A small robot's forearm is a bare metal blade on a fork, and we want a white cover round it. One shape should serve both arms, 300 a year.

Measure from the elbow axis, at the joint's middle, with the arm hanging. The forearm's middle line runs 16 mm behind the axis. The blade is 34 mm wide about that line, and its outboard face lies 15 mm outboard. It runs straight down to 112 mm, then bends inward and ends at 129 mm; the robot pushes itself up on this tip, which must stay bare. Two 2.2 mm tapping screws come through the blade from its inboard side, on the middle line at 50 and 80 mm, and reach 4.5 mm beyond it.

The fork's arms end 23 mm to each side. The upper arm folds in between them, so inboard of 19 mm nothing may rise higher than 25 mm below the axis. The cover slips on over the hand. It takes only knocks, at worst the 3 kg robot lying on it.

This is a tapering tube, open at both ends, printed in white resin with a 1.5 mm wall. Its front and back are alike, so turning it half round the forearm's middle line makes it fit the other arm.

At the elbow end it is 50 mm deep, to match the fork. At the hand it is 20 mm deep and 39.4 wide, which leaves 1.2 mm beside each edge of the blade. It stops at 112 mm, where the blade bends, so the ground meets metal.

The upper end is cut on a slant. Only the outboard wall runs on up over the fork, to 13 mm below the axis; the rest stays low for the upper arm to fold in.

Two 6 mm bosses reach from the outboard wall to the blade, with 1.85 mm pilots, 7 mm deep. The screws come from inside, so the outer face shows none. Two 7 mm holes in the inboard wall let the driver in. Four notches mark the outer edges.

The part in FreeCAD (millimetres):

```python
"""Forearm cover."""

import math
import FreeCAD as App
import Part
from FreeCAD import Vector

Y = Vector(0, 1, 0)
ELBOW_OFFSET = 16
TAPPING_PILOT = 1.85
THICK = 2
HAND_Y = 13
HAND_KINK = -112
WALL = 1.5
FOREARM_ROWS = [(-10, -23, 26.5, 19, 5), (-38, -23, 27, 20.5, 8), (-66, -20, 26, 21.5, 9), (-92, -12, 22.5, 21, 7), (HAND_KINK, -2, 18, 19.7, 4)]
FOREARM_NOTCHES, FOREARM_SCREWS = (-41, -68), (-50, -80)


def oblong(x0, x1, y0, y1, radius, z):
    """A wire with rounded corners at that z."""
    centres = [(x0 + radius, y0 + radius), (x1 - radius, y0 + radius), (x1 - radius, y1 - radius), (x0 + radius, y1 - radius)]
    turns = []
    for k, (x, y) in enumerate(centres):
        angles = [math.radians(180 + 90 * k + a) for a in (0, 45, 90)]
        turns.append([Vector(x + radius * math.cos(a), y + radius * math.sin(a), z) for a in angles])
    edges = []
    for turn, following in zip(turns, turns[1:] + turns[:1]):
        edges.append(Part.Arc(*turn).toShape())
        edges.append(Part.LineSegment(turn[-1], following[0]).toShape())
    return Part.Wire(edges)


def rod(diameter, start, along, length):
    return Part.makeCylinder(diameter / 2, length, Vector(*start), along)


def slot(x, y, z, length, width, depth):
    """A slot along X, centred on (x, z), that runs from y toward -Y."""
    r = width / 2
    a = length / 2 - r
    p1, p2 = Vector(x - a, y, z - r), Vector(x + a, y, z - r)
    p3, p4 = Vector(x + a, y, z + r), Vector(x - a, y, z + r)
    wire = Part.Wire([
        Part.LineSegment(p1, p2).toShape(),
        Part.Arc(p2, Vector(x + a + r, y, z), p3).toShape(),
        Part.LineSegment(p3, p4).toShape(),
        Part.Arc(p4, Vector(x - a - r, y, z), p1).toShape(),
    ])
    return Part.Face(wire).extrude(Y * -depth)


def forearm_body(wall=0):
    rows = [
        oblong(wall - half - ELBOW_OFFSET, half - wall - ELBOW_OFFSET, inner + wall, outer - wall, radius - wall, z)
        for z, inner, outer, half, radius in FOREARM_ROWS
    ]
    return Part.makeLoft(rows, True, False, False, 8)


core = forearm_body(WALL / 2)
bosses = [rod(6, (-ELBOW_OFFSET, HAND_Y + THICK, z), Y, 20).common(core) for z in FOREARM_SCREWS]

part = forearm_body().cut(forearm_body(WALL))

# only the outer face runs up over the fork
corners = [(-30, -34), (19, -27), (24, -13), (30, -13), (30, 0), (-30, 0)]
profile = Part.makePolygon([Vector(-50, y, z) for y, z in corners + corners[:1]])
part = part.cut(Part.Face(profile).extrude(Vector(100, 0, 0)))

for z in FOREARM_NOTCHES:
    for s in (1, -1):
        part = part.cut(slot(s * 20 - ELBOW_OFFSET, 30, z, 16, 2.2, 12))

part = part.multiFuse(bosses).removeSplitter()

for z in FOREARM_SCREWS:
    part = part.cut(rod(TAPPING_PILOT, (-ELBOW_OFFSET, HAND_Y + THICK, z), Y, 7))
    # the driver's way in
    part = part.cut(rod(7, (-ELBOW_OFFSET, 0, z), -Y, 30))

result = part.removeSplitter()
Part.show(result)
```
